The yoke joins the tilting and turning axes of a glass lifter, 300 a year, used indoors. From the point where the spindle's collar seats on its rear face, the spindle (32 mm, 54.5 mm long, key 10 x 8 x 40, end cap on the front) runs forward; the crosswise tilt axis lies 32 mm forward and 45 mm up, with two 32 mm bushes whose 3.5 mm flanges run between cheeks 60 mm apart; and a 16 mm locking plunger lies 80 mm below the spindle, with a cam spigot 19.9 mm across and 12 mm long entering from the front. A latch tooth 30 mm wide and 13.4 mm thick pulls with up to 19.2 kN at 43 mm from the tilt axis, its tip at 38 mm and its throat at 52 mm, 20° behind the vertical, and must catch at two positions 90° apart; a 12 mm crosswise stop pin sits 30 mm from that axis, 10° forward of the vertical.

Three axes and a latch meet in one block, so I mill it from a sawn piece of quenched and tempered 42CrMo4. At 300 a year a casting pattern would not spare any of the bores.

The block is 52 mm wide; with both bush flanges that makes 59 mm, leaving 0.5 mm a side between the cheeks. It is 55 mm deep, so the end cap pulls the collar home before it touches the spindle.

The head is a quadrant of 48 mm radius about the tilt axis, inside the hook's throat. Two notches, 14 mm wide with floors at 38 mm, take the tooth. About 8.5 mm of flank bears, so 19.2 kN over 30 mm gives 75 MPa. Behind each floor 22 mm of steel remains to the bush bore, and 13 mm separates that bore from the spindle's.

A 2.5 mm chamfer at the spindle bore's rear mouth clears a radius at the collar. A side hole takes a set screw for the cam.

CAD program (CadQuery, mm):

```python
"""Yoke. The origin lies on the spindle's axis, 29 mm forward of the collar's seat; y points rearward, z up."""

from math import cos, radians, sin, sqrt, tan
import cadquery as cq

LEAD_IN = 0.5
INDEX_R = 80
SPINDLE_SEAT_D = 32
SPINDLE_ROOT_R = 2
KEY_W = 10
KEYWAY = 3.3
YOKE_W, YOKE_FRONT, YOKE_BACK, YOKE_FOOT_Z = 52, -26, 29, -116
YOKE_BROW_Z, YOKE_FILLET, YOKE_CORNER = 42, 10.5, 2
PIVOT = (-3, 45)  # y, z
QUADRANT_R, NOTCH_FLOOR, NOTCH_W, NOTCH_ANGLE, TILT = 48, 38, 14, 70, 90
DOWEL_D, DOWEL_R, DOWEL_ANGLE = 12, 30, 100
PLUNGER_BORE = 16
CAM_SEAT_D = 20
CAM_SEAT = 12
BUSH_D = 32

DOWEL = (
    PIVOT[0] + DOWEL_R * cos(radians(DOWEL_ANGLE)),
    PIVOT[1] + DOWEL_R * sin(radians(DOWEL_ANGLE)),
)
SPINDLE_SINK = SPINDLE_ROOT_R + LEAD_IN  # the yoke's chamfer clears the radius at the spindle's collar
KEY_Y = (YOKE_FRONT + YOKE_BACK) / 2
CAM_SCREW_HOLE = (YOKE_W / 2, YOKE_FRONT + CAM_SEAT / 2, -INDEX_R)

brow = (PIVOT[0] - sqrt(QUADRANT_R**2 - (PIVOT[1] - YOKE_BROW_Z) ** 2), YOKE_BROW_Z)
nape = (YOKE_BACK, PIVOT[1] + sqrt(QUADRANT_R**2 - (YOKE_BACK - PIVOT[0]) ** 2))

part = (
    cq.Workplane("YZ")
    .moveTo(*nape)
    .lineTo(YOKE_BACK, YOKE_FOOT_Z)
    .lineTo(YOKE_FRONT, YOKE_FOOT_Z)
    .lineTo(YOKE_FRONT, YOKE_BROW_Z)
    .lineTo(*brow)
    .threePointArc((PIVOT[0], PIVOT[1] + QUADRANT_R), nape)
    .close()
    .extrude(YOKE_W / 2, both=True)
)
part = part.edges(cq.selectors.NearestToPointSelector((0, YOKE_FRONT, YOKE_BROW_Z))).fillet(YOKE_FILLET)
part = part.edges("|X and <Z").fillet(YOKE_CORNER)

notches = (
    cq.Workplane("YZ")
    .center(*PIVOT)
    .polarArray(NOTCH_FLOOR + NOTCH_W / 2, NOTCH_ANGLE, TILT, 2)
    .rect(NOTCH_W, NOTCH_W)
    .extrude(YOKE_W, both=True)
)
part = part.cut(notches)

# bush and dowel holes, with lead-in chamfers on both sides
side = cq.Workplane("YZ", origin=(YOKE_W / 2, 0, 0))
part = part.copyWorkplane(side).pushPoints([PIVOT]).hole(BUSH_D)
part = part.copyWorkplane(side).pushPoints([DOWEL]).hole(DOWEL_D)
part = part.faces("<X or >X").edges("%CIRCLE").filter(lambda e: e.IsClosed()).chamfer(LEAD_IN)

# spindle and plunger bores
for diameter, z, mouth in ((SPINDLE_SEAT_D, 0, SPINDLE_SINK), (PLUNGER_BORE, -INDEX_R, 2 * LEAD_IN)):
    back = cq.Workplane("ZX", origin=(0, YOKE_BACK, z))
    part = part.copyWorkplane(back).cskHole(diameter, diameter + 2 * mouth, 90)

# cam seat, with its lead-in and the drill's point
cam_seat = (
    cq.Workplane("XY", origin=(0, YOKE_FRONT, -INDEX_R))
    .polyline(
        [
            (0, 0),
            (CAM_SEAT_D / 2 + 2 * LEAD_IN, 0),
            (CAM_SEAT_D / 2, 2 * LEAD_IN),
            (CAM_SEAT_D / 2, CAM_SEAT + 1),
            (0, CAM_SEAT + 1 + CAM_SEAT_D / 2 / tan(radians(59))),
        ]
    )
    .close()
    .revolve(360, (0, 0), (0, 1))
)
part = part.cut(cam_seat)
part = part.copyWorkplane(cq.Workplane("YZ", origin=CAM_SCREW_HOLE)).hole(6, YOKE_W / 2)

keyway_depth = SPINDLE_SEAT_D / 2 + KEYWAY
keyway = cq.Workplane("XY", origin=(0, KEY_Y, -keyway_depth)).box(
    KEY_W, YOKE_BACK - YOKE_FRONT, keyway_depth, centered=(True, True, False)
)

result = part.cut(keyway)
```
